Design the ring that joins a servo motor to a strain wave reducer inside a robot's base; 120 a year. Heights count upward from the motor's face. The motor, 0.8 kg, has a pilot 50 across and 2.5 high, and four holes for M4 on a 70 circle. At 11.5 the reducer's fixed toothed ring sits down, 60 across and 6.5 high, with twelve holes for M3 on a 54 circle. The base's seat is at 13.5, with a bore of 60 that also centres the toothed ring, and a spot face 79 across. Eight M3 screws reach down through the base on a 72 circle, half-way between the motor's screws and the axes, and end 8.7 past its seat. The reducer's inner plug, 41 across, must pass through with the motor. Peak torque is 34 N m. Grease mustn't leak past the base's seat.

All the fits are round and concentric, so this is a turned ring, from aluminium tube, 78 across and 13.5 thick. The 44 mm bore lets the 41 mm plug through, so motor and plug go in and out as one unit.

The toothed ring does the centring. It sits 1.25 mm deep in a 60 mm recess in the flange, and its upper part enters the base's bore of the same size, so no separate spigot is needed. A 50 mm recess, 3.5 deep, takes the motor's pilot on the other face.

Round the toothed ring a step 0.75 deep holds an O-ring of 1 mm cord, squeezed by a quarter against the base.

The torque puts 34 / 0.036 / 8 = 118 N on each of the eight M3 screws into the base, and less on the twelve. The eight threads run through; the others are blind, 7 and 8 deep.

CAD program (OpenSCAD, mm):

```openscad
// Motor flange; the reducer's inner plug passes its bore. z points up, and z = 0 is the top face of the robot's bearing above the toothed ring, so the motor's face lies at z = -33 and the base's seat at z = -19.5.

$fn = 96;
eps = 0.01;

PITCH = [[3, 0.5], [4, 0.7]];
RETAINER_PCD = 72;
RETAINER_N = 8;
SPLINE_OD = 60;  // cup set size 17
SPLINE_W = 6.5;
SPLINE_PCD = 54;
SPLINE_N = 12;
SPLINE_SEAT = -15;
CUP_D = 43;
HOUSING_END = -19.5;
FLANGE_D = 78;
ORING_CORD = 1;
J1_MOTOR_Z = -33;

// 200 W servo
pilot = 50;
SERVO_PCD = 70;
SERVO_N = 4;

SPLINE_END = SPLINE_SEAT - SPLINE_W;
face = J1_MOTOR_Z;
groove = SPLINE_OD + 2.7 * ORING_CORD;
step = HOUSING_END - 0.75 * ORING_CORD;

module circle_of(pcd, count, z, start = 0)
    for (k = [0 : count - 1])
        rotate([0, 0, start + 360 * k / count])
            translate([pcd / 2, 0, z])
                children();

// Goes down from z = 0.
module drill(d, depth)
    translate([0, 0, -depth])
        cylinder(d = d, h = depth + eps);

// A blind thread; its core hole goes three pitches further.
module tap(m, depth) {
    pitch = lookup(m, PITCH);
    drill(m, depth);
    drill(m - pitch, depth + 3 * pitch);
}

// Revolves a half section of (diameter, z) about z.
module turned(points)
    rotate_extrude($fn = 288)
        polygon([for (p = points) [p[0] / 2, p[1]]]);

difference() {
    turned([
        [pilot, face],
        [FLANGE_D, face],
        [FLANGE_D, HOUSING_END],
        [groove, HOUSING_END],
        [groove, step],
        [SPLINE_OD, step],
        [SPLINE_OD, SPLINE_END],
        [CUP_D + 1, SPLINE_END],
        [CUP_D + 1, face + 3.5],
        [pilot, face + 3.5]
    ]);

    circle_of(RETAINER_PCD, RETAINER_N, HOUSING_END, start = 22.5)
        drill(3, HOUSING_END - face + eps);

    circle_of(SPLINE_PCD, SPLINE_N, SPLINE_END)
        tap(3, 7);

    circle_of(SERVO_PCD, SERVO_N, face, start = 45)
        rotate([180, 0, 0])
            tap(4, 8);
}
```
